Tube fed through a roller bender wanders sideways unless something holds its edges. Two of these parts sit on each of the two lower rollers, one on either side of the tube, and turn with the roller.

- Roller: 39.9 mm diameter, ground and hardened, between side plates 82 mm apart.
- The user sets them to the tube's width, from 15 to 60 mm, and locks them with a small hand tool. They stay on the machine.
- At the widest setting, with one against each plate, at least 61 mm must stay free.
- They mustn't score the tube.
- The side load is light: it only steers the tube.
- Four in each machine, 1200 a year.

Two rings and the tube share 82 mm. A width of 10 mm each leaves 62 mm free with both against the plates.

The ring is turned from C45, with a 40 mm bore that slides on the roller with 0.1 mm of play. The outside is 50 mm, so it stands 5 mm above the roller, enough to catch the edge of the smallest tube.

One radial M5 hole at mid-width takes a set screw. The 5 mm wall holds a 5 mm long screw without a head standing out. The screw grips by friction alone on the hard roller, which suits a light steering load and lets the ring stand anywhere.

The rims of both faces, inside and out, have a 0.5 mm chamfer, so the ring neither scores the tube nor catches on the roller as it slides. It isn't hardened.

The part in FreeCAD (millimetres):

```python
"""Guide ring."""

import FreeCAD as App
import Part
from FreeCAD import Vector

GAP = 82
LANE = 62
BREAK = 0.5  # chamfer on turned edges
BARREL_D = 40
RING_D = 50
RING_W = (GAP - LANE) / 2

base = Vector(0, 0, -RING_W / 2)
ring = Part.makeCylinder(RING_D / 2, RING_W, base).cut(
    Part.makeCylinder(BARREL_D / 2, RING_W, base)
)
ring = ring.makeChamfer(
    BREAK, [e for e in ring.Edges if isinstance(e.Curve, Part.Circle)]
)

side_hole = Part.makeCylinder(5 / 2, GAP / 2, Vector(0, 0, 0), Vector(0, 1, 0))

result = ring.cut(side_hole)
Part.show(result)
```
